Design the shaft of a 40 mm fan's rotor. All heights run along its axis from the fan's outlet face, z = 0.

- It slides through two ball bearings with 3 mm bores, at z = 2.2 to 5.2 and z = 15.5 to 18.5.
- A DIN 6799 size 1.9 clip, 0.5 mm thick, bears on the lower bearing's outer face at z = 2.2. It holds a preload of about 2 N.
- A plastic hub grips the shaft above z = 21.5 and ends at z = 27.4. The shaft must not pull out of it.
- A label closes the opening at z = 0. The rotor can be pushed 0.3 mm toward it without the shaft touching.
- Speed 16,000 rpm, in air up to 60 °C.
- 100,000 are needed each year.

Bearing fit and wear set the choice here: 420 stainless steel, which hardens and resists rust. The rod is turned and grooved while soft, then hardened and ground centreless to 2.99 mm. That leaves 0.01 mm in a 3 mm bearing bore, so the inner rings can slide and take up the preload.

The shaft is 25 mm long, from z = 0.5 to 25.5. Pushed in by 0.3 mm, its end still stays 0.2 mm from the label.

The clip's groove is 1.9 mm across and 0.55 mm wide, and ends exactly at the bearing's face. A second groove, 2.4 mm across and 1.1 mm wide, lies at z = 23.2 inside the hub. Plastic moulded into it stops the shaft from pulling out. Both ends have 0.3 mm chamfers, which help the shaft into the bearings.

The model, in CadQuery:

```python
"""Shaft."""

import cadquery as cq

TUBE_Z = 2.2
BEARING_D = 7
BEARING_Z = (TUBE_Z, 15.5)
SHAFT_D, SHAFT_Z, SHAFT_L, SHAFT_CHAMFER = 2.99, 0.5, 25, 0.3
CLIP_GROOVE_D = 1.9
CLIP_GROOVE_W = 0.55
ANCHOR_D, ANCHOR_Z, ANCHOR_W = 2.4, 23.2, 1.1


def make_ring(outside, bore, length):
    return cq.Workplane("XY").circle(outside / 2).circle(bore / 2).extrude(length)


shaft = (
    cq.Workplane("XY", origin=(0, 0, SHAFT_Z))
    .circle(SHAFT_D / 2)
    .extrude(SHAFT_L)
    .edges("%CIRCLE")
    .chamfer(SHAFT_CHAMFER)
)
for d, z, width in (
    (CLIP_GROOVE_D, BEARING_Z[0] - CLIP_GROOVE_W, CLIP_GROOVE_W),
    (ANCHOR_D, ANCHOR_Z, ANCHOR_W),
):
    shaft = shaft.cut(make_ring(BEARING_D, d, width).translate((0, 0, z)))

result = shaft
```
